Seals both faces of a round ring that stands between an encoder cover and its lid; one shape has to serve both joints, so 4,000 are needed a year. All positions are from the ring's axis, angles from x.

- Rim: Ø98
- Metal stops hold each joint open by 0.8 mm
- Stop on the ring: a raised band from Ø78 to Ø92, broken by four pockets. Each pocket is a slot 12 wide on radius 45.5, 48° long between its end centres, centred at 15°, 105°, 195° or 285°
- M4 lid screws on Ø88 at 30°, 120°, 210°, 300°
- At those four places the encoder cover is open to the weather from radius 42.3 outward
- Lid: Ø97, with a rim 4.5 wide and a boss of Ø11 round each screw; its screw holes are 5.3 wide at the gasket
- On the lid's side the ring has four screw recesses, Ø6 on Ø88 at 60°, 150°, 240° and 330°, and at 180° a pry notch 8 wide, open to the weather from radius 46.5 outward
- Dust and water jets outside (IP65), air at up to 90 °C inside

The gap is fixed at 0.8 mm, so 1 mm nitrile sheet of 50 Shore A is squeezed by a fifth, however hard the screws are turned. Nitrile bears the 90 °C, and a steel-rule die cuts it cheaply.

Between the pockets the gasket is a plain ring from Ø92.6 to Ø98. It is cut 0.3 mm clear of the metal stop, so that no rubber lies between the faces that must meet. Squeezed from 1 to 0.8 mm, its 2.7 mm of width grows to as much as 3.4, about 0.3 on each side, which takes up that room. On the lid's side it is narrowest at the screw recesses, where the lid presses 48.5 − 47 = 1.5 mm of it, still nearly twice the height of the gap.

At the lid screws that ring would leak, because the weather reaches in to radius 42.3 on one side. There the gasket widens into the pockets, to radius 39.8, and keeps at least 2 mm of rubber inside the opening and the screw hole. The lid's wider holes leave 41.4 − 39.8 = 1.6 mm of that pressed on its side. The pocket at 195° also takes the gasket in past the pry notch, where the plain ring would have only 0.2 mm; the lid's rim presses 2.5 mm there. The screw holes are 4.3 mm, close round an M4, to leave the most rubber beside them.

The model, in build123d:

```python
"""Carrier gasket."""

import math
from build123d import *

GASKET_T = 1
GASKET_PLAY = 0.3
GASKET_HOLE = {4: 4.3}
FLUTE_ANGLE = 30
CARRIER_D = 98
CARRIER_SPIGOT_D = 78
RIM_PCD = 88
POST_ANGLE = 60
STOP_D, STOP_ARC, STOP_GAP_W = 92, 48, 12  # the metal stop: a raised band on each face of the ring, broken by four pockets
LID_THREAD = 4


def polar(radius, angle):
    return radius * math.cos(math.radians(angle)), radius * math.sin(math.radians(angle))


def circle_of(diameter, count, first=0):
    return [polar(diameter / 2, first + k * 360 / count) for k in range(count)]


LID_HOLES = circle_of(RIM_PCD, 4, FLUTE_ANGLE)


def annulus(outside, bore=0, z=0):
    with BuildSketch(Plane.XY.offset(z)) as sketch:
        Circle(outside / 2)
        if bore:
            Circle(bore / 2, mode=Mode.SUBTRACT)
    return sketch.sketch


def drill(plane, places, diameter, depth):
    """Plain holes down from a face."""
    with Locations(*[plane * Pos(*p) for p in places]):
        Cylinder(diameter / 2, depth, align=(Align.CENTER, Align.CENTER, Align.MAX), mode=Mode.SUBTRACT)


def top(z):
    return Plane.XY.offset(z)


SEAT_R = CARRIER_SPIGOT_D / 2
STOP_GAP_R, STOP_GAP_STARTS = SEAT_R + 0.5 + STOP_GAP_W / 2, [POST_ANGLE + 45 - STOP_ARC / 2 + 90 * k for k in range(4)]


def stop_gaps(width, z=0):
    """Where the raised ring is milled away, and the gasket reaches in round the lid's screws."""
    with BuildSketch(top(z)) as gaps:
        for start in STOP_GAP_STARTS:
            SlotArc(Edge.make_circle(STOP_GAP_R, start_angle=start, end_angle=start + STOP_ARC), width)
    return gaps.sketch


with BuildPart() as gasket:
    with BuildSketch():
        add(annulus(CARRIER_D, STOP_D + 2 * GASKET_PLAY))
        add(stop_gaps(STOP_GAP_W - 2 * GASKET_PLAY))
        Circle(CARRIER_D / 2, mode=Mode.INTERSECT)
    extrude(amount=GASKET_T, dir=(0, 0, 1))
    drill(top(GASKET_T), LID_HOLES, GASKET_HOLE[LID_THREAD], GASKET_T)

result = gasket.part
```
